- Keeps molten droplets from the arc off the thin bellows of a vacuum switch. It moves with the contact.
- Datum: the back of the contact, z = 0, switch closed. The shield is brazed there round a hub 35.9 mm across, and has 0.6 mm of height before the bellows' cuff.
- The bellows is 48 mm across and reaches to z = 66.6.
- Stroke, with new contacts: upward by 8 to 10 mm, and 12 mm at most in handling.
- A fixed screen of 61 mm bore hangs above, with its lower end at z = 57.6. With the contacts open, the shield's edge must stand inside it.
- A fixed collar 53 mm across ends at z = 66.6 and must never be touched.
- A shield of 66 mm bore surrounds it at another voltage; keep 6 mm.
- 20,000 a year.

The height follows from two limits. To stand inside the fixed screen after the shortest stroke, the edge must be above 57.6 − 8 = 49.6 mm. To miss the collar after 12 mm, it must be below 54.6 mm. The edge is at 50.6 mm, so it enters the screen by 1 mm at the shortest stroke and 2 mm at 9 mm. A plain cut edge will then do, as it is out of the field when the gap has to insulate.

The shape is a cup drawn from 0.6 mm 304L, which fills the height left under the cuff and stands the droplets' heat. Its 51 mm bore leaves 1.5 mm round the bellows. Outside it is 52.2 mm across, 6.9 mm from the surrounding shield.

A 36.1 mm hole in the floor fits the hub with a narrow gap for braze, and the corner is bent to R1.5 inside.

The model, in CadQuery:

```python
"""Bellows shield. With the contacts open, its edge stands out of the field, inside the fixed screen.

Here z = 0 is the inside of the floor, 0.6 mm above the back of the contact.
"""

import cadquery as cq

BORED, PUNCHED = 0.1, 0.2  # play for braze, off the spigot in such a hole
SCREEN_T, SCREEN_BEND = 0.6, 1.5  # thickness of the sheet, and radius inside its bend
BELLOWS_SHIELD_BORE, BELLOWS_SHIELD_H = 51, 50
BELLOWS_BORE = 36
BELLOWS_SHIELD_HOLE = BELLOWS_BORE - BORED + PUNCHED

r = BELLOWS_SHIELD_BORE / 2

result = (
    cq.Workplane("XZ")
    .moveTo(BELLOWS_SHIELD_HOLE / 2, -SCREEN_T)
    .lineTo(r - SCREEN_BEND, -SCREEN_T)
    .tangentArcPoint((r + SCREEN_T, SCREEN_BEND), relative=False)
    .lineTo(r + SCREEN_T, BELLOWS_SHIELD_H)
    .lineTo(r, BELLOWS_SHIELD_H)
    .lineTo(r, SCREEN_BEND)
    .tangentArcPoint((r - SCREEN_BEND, 0), relative=False)
    .lineTo(BELLOWS_SHIELD_HOLE / 2, 0)
    .close()
    .revolve(360, (0, 0, 0), (0, 1, 0))
)
```
